- What it does: closes the stop tower on a robot's base, guides the upper end of a sliding stop pin, and carries a gauge that finds the axis's zero.
- Datum: the line of seven M12 threads, 42 mm apart, in the tower's flat top. "Inward" is toward the robot's axis, 347 mm away.
- Stop pin: neck 36 mm, runs 47 mm inward of the line, ±111 mm from the middle.
- Gauge: M8 thread, 81 mm inward, on the middle. Its seat must lie 14 mm above a notched plate that passes 2 mm below the tower's top.
- Room: a ring of radius 245 mm turns about the axis at the same height.
- Load from the pin, along its path: 21 kN at the drive's peak, about 155 kN in a runaway.
- Dust, hose water. 2,000 a year.

The gauge sets the thickness: its seat is 14 mm above a plate that passes 2 mm under the tower's top, so the cover is 12 mm thick and flat.

Laser-cut S355 plate suits that, with outline, slot and seven 13.5 mm holes cut in one go. Only the M8 gauge hole is tapped afterwards.

The slot is 37 mm wide, 1 mm more than the pin's neck, and 259 long. At the drive's peak its end bears 21,000 / (36 × 12) = 49 MPa. In a runaway that rises to about 360 MPa, so the end may dent, and the plate is then changed with the pin. Some 35 mm of plate remain beyond each end of the slot.

The plate measures 111 × 330. Its inner edge lies 94 mm from the screws, which leaves 8 mm to the turning ring and a strip of 28 mm beside the slot for the gauge.

The part in build123d (millimetres):

```python
"""Tower cover."""

import math
from dataclasses import dataclass
from build123d import *

PITCH = {3: 0.5, 4: 0.7, 5: 0.8, 6: 1, 8: 1.25, 10: 1.5, 12: 1.75, 16: 2, 20: 2.5}
CLEAR = {3: 3.4, 4: 4.5, 5: 5.5, 6: 6.6, 8: 9, 10: 11, 12: 13.5, 16: 17.5, 24: 25}
CUT = Mode.SUBTRACT
CENTRE = ((0, 0),)


def corners(wide, high):
    return tuple((i * wide / 2, j * high / 2) for i, j in ((1, 1), (-1, 1), (-1, -1), (1, -1)))


def rounded(points):
    """The corners of a polygon as (start, middle, end, centre); a point's third number is its radius, a sharp corner has no centre."""
    out = []
    for a, b, c in zip([points[-1], *points], points, [*points[1:], points[0]]):
        tip = Vector(*b[:2])
        if len(b) == 2:
            out.append((tip, tip, tip, None))
            continue
        back, on = ((Vector(*p[:2]) - tip).normalized() for p in (a, c))
        half, inward = math.radians(back.get_angle(on)) / 2, (back + on).normalized()
        centre, leg = tip + inward * (b[2] / math.sin(half)), b[2] / math.tan(half)
        out.append((tip + back * leg, centre - inward * b[2], tip + on * leg, centre))
    return out


def winding(points):
    return math.copysign(1, sum(a[0] * b[1] - a[1] * b[0] for a, b in zip(points, [*points[1:], points[0]])))


def outline(plane, points):
    """The sketch of a polygon with rounded corners."""
    turns = rounded(points[::int(winding(points))])
    with BuildSketch(plane, mode=Mode.PRIVATE) as sketch:
        with BuildLine():
            for (start, middle, end, centre), following in zip(turns, [*turns[1:], turns[0]]):
                if centre is not None:
                    ThreePointArc(start, middle, end)
                if (following[0] - end).length > 1e-5:
                    Line(end, following[0])
        make_face()
    return sketch.sketch


def oblong(wide, high, radius, x=0, y=0):
    return [(x + u, y + v, radius) if radius else (x + u, y + v) for u, v in corners(wide, high)]


def prism(points, z0, z1, plane=Plane.XY, mode=Mode.ADD):
    extrude(outline(plane.offset(z0), points), z1 - z0, dir=plane.z_dir, mode=mode)


def rods(d, z0, z1, spots=CENTRE, plane=Plane.XY, mode=Mode.ADD):
    with Locations(*[plane.location * Pos(x, y, (z0 + z1) / 2) for x, y in spots]):
        Cylinder(d / 2, abs(z1 - z0), mode=mode)


@dataclass
class Holes:
    """Drilled holes; with a pitch, d is the thread's, which is tapped so deep."""
    name: str
    plane: Plane
    spots: tuple
    d: float
    depth: float
    pitch: float = 0
    tapped: float = 0
    reamed: bool = False
    top: float = 0

    def cut(self):
        r, core = self.d / 2, (self.d - self.pitch) / 2
        step = [(r, -self.tapped), (core, -self.tapped)] if self.pitch else []
        hole = Solid.revolve(outline(Plane.XZ, [(0, self.top), (r, self.top), *step, (core, -self.depth), (0, -self.depth)]).face(), 360, Axis.Z)
        add([place * hole for place in self.places()], mode=CUT)

    def places(self, frame=Location(), up=0):
        return [frame * self.plane.location * Pos(x, y, up) for x, y in self.spots]

    def threads(self):
        return [{"male": False, "d": self.d, "pitch": self.pitch, "from": a.position, "to": b.position} for a, b in zip(self.places(), self.places(up=-self.tapped))]


def tapped(name, plane, spots, d, engaged, pitch=None, spare=2):
    """Tapped holes for a thread that goes in by engaged; tap and drill each go spare pitches further."""
    pitch = pitch or PITCH[d]
    deep = math.ceil(engaged + spare * pitch)
    return Holes(name, plane, spots, d, math.ceil(deep + spare * pitch), pitch, deep)


@dataclass
class Screws:
    """A pattern of ISO 4762 screws; plane is the tapped face, grip what they clamp on it."""
    plane: Plane
    spots: tuple
    d: int
    length: int
    grip: float

    def tapped(self, name, through=0):
        return tapped(name, self.plane, self.spots, self.d, through or self.length - self.grip)

    def blind(self, name):
        """The shortest holes, for a wall that holds oil."""
        return tapped(name, self.plane, self.spots, self.d, self.length - self.grip, spare=1.6)

    def places(self, frame=Location()):
        return [frame * self.plane.location * Pos(x, y, self.grip) for x, y in self.spots]

    def seen_from(self, plane):
        return tuple(tuple(plane.to_local_coords(place.position))[:2] for place in self.places())

    def clear(self, name, plane, depth=None):
        return Holes(name, plane, self.seen_from(plane), CLEAR[self.d], (depth or self.grip) + 1)


def cartridge_hole(plane):
    return Holes("gauge cartridge", plane, CENTRE, 8, 18, PITCH[8], 15)


TOWER_BACK = -368
TOWER_WALL = -332
TOWER_WIDE = 334
TOWER_TOP = 308
STOP_MIDDLE = -300
STOP_NECK = 36
STOP_TRAVEL = 111
TOWER_SCREWS = Screws(Plane(((TOWER_BACK + TOWER_WALL) / 2 + 3, 0, TOWER_TOP)), tuple((0, 42 * k) for k in range(-3, 4)), 12, 35, 12)
TOWER_COVER = oblong(111, TOWER_WIDE - 4, 12, 38.5)
A1_CARTRIDGE = cartridge_hole(Plane((TOWER_COVER[0][0] - 13, 0, TOWER_SCREWS.grip)))
STOP_SLOT = oblong(STOP_NECK + 1, STOP_NECK + 2 * STOP_TRAVEL + 1, STOP_NECK / 2, STOP_MIDDLE - TOWER_SCREWS.plane.origin.X)


def up(z):
    return Pos(0, 0, z)


with BuildPart() as cover:
    prism(TOWER_COVER, 0, TOWER_SCREWS.grip)
    rods(CLEAR[TOWER_SCREWS.d], 0, TOWER_SCREWS.grip, TOWER_SCREWS.spots, mode=CUT)
    prism(STOP_SLOT, 0, TOWER_SCREWS.grip, mode=CUT)
    A1_CARTRIDGE.cut()

result = cover.part
```
